The floating outer shell of a robot vacuum cleaner needs a cover over its infrared lamps and receivers, which look out straight ahead and at 58° to each side, and which should not be seen from outside. It sits in a recess 2.1 mm deep in the shell's conical side; measured from the robot's upright axis and the floor, that side has a radius of 166.8 mm at the recess's middle height of 43 mm and leans inward by 1.5° going up, and the recess reaches 64° to each side before its round ends, is 23.2 mm high at its floor and widens outward. In front of each sensor the floor has an opening 23 mm wide, from its lower edge up to a height of 51 mm. The shell bumps and scrapes along furniture at 0.3 m/s in dry rooms, and 30,000 covers are needed a year.

The cover has to pass infrared, hide what is behind it and survive knocks. Polycarbonate tinted dark with a dye that passes infrared does all three, and injection moulding gives the conical band in one shot. Carbon black, the usual dark tint, would block the infrared too.

It is one band over the full 128°, so all three sensors share it. At its ends the face still stands about 22° off the straight-ahead direction, so the mould opens front to back without slides.

The band is 1.67 mm thick and follows the shell's cone. Its outer face lies 0.4 mm below the shell's surface, so a broad piece of furniture rubs on the shell and not on the window. The back lies on the recess's floor, where it is glued, clear of the openings.

The edges flare outward by nearly 6°, less than the recess does. They leave 0.3 mm at its floor and more further out, so the band drops in from the front without being forced. The ends are round to match.

The model, in CadQuery:

```python
"""Sensor window."""

from math import cos, radians, sin, tan
import cadquery as cq

SIDES = (1, -1)  # left, right
BODY_R = 167.5
SHELL_Z = 14.7
SHELL_DRAFT = 1.5
WINDOW_Z = 43
WINDOW_HALF = 11.6
WINDOW_ANGLE = 64
WINDOW_DEPTH = 2.1
WINDOW_T = 1.7


def around(r, angle):
    """The point at radius r, so many degrees from straight ahead toward the left."""
    return (r * sin(radians(angle)), -r * cos(radians(angle)))


def shell_r(z):
    return BODY_R - (z - SHELL_Z) * tan(radians(SHELL_DRAFT))


def facing(r, angle, z):
    """An upright plane at that radius and angle that looks outward."""
    return cq.Plane(
        origin=(*around(r, angle), z),
        xDir=(cos(radians(angle)), sin(radians(angle)), 0),
        normal=(*around(1, angle), 0),
    )


def make_window():
    flare = [(161, WINDOW_HALF - 0.7), (169, WINDOW_HALF + 0.1)]  # radius, half height
    window = (
        cq.Workplane("XZ")
        .polyline([(r, WINDOW_Z - h) for r, h in flare] + [(r, WINDOW_Z + h) for r, h in flare[::-1]])
        .close()
        .revolve(2 * WINDOW_ANGLE, (0, 0, 0), (0, 1, 0))
        .rotate((0, 0, 0), (0, 0, 1), -90 - WINDOW_ANGLE)
    )

    (r1, h1), (r2, h2) = flare
    for s in SIDES:
        end = (
            cq.Workplane(facing(r1, s * WINDOW_ANGLE, WINDOW_Z))
            .circle(h1 - 0.05)
            .workplane(offset=r2 - r1)
            .circle(h2 - 0.05)
            .loft()
        )
        window = window.union(end)

    shell = (
        cq.Workplane("YZ")
        .polyline([
            (shell_r(z) - WINDOW_DEPTH + t, z)
            for t, z in ((0.03, 25), (WINDOW_T, 25), (WINDOW_T, 60), (0.03, 60))
        ])
        .close()
        .revolve(360, (0, 0, 0), (0, 1, 0))
    )
    return window.intersect(shell)


result = make_window()
```
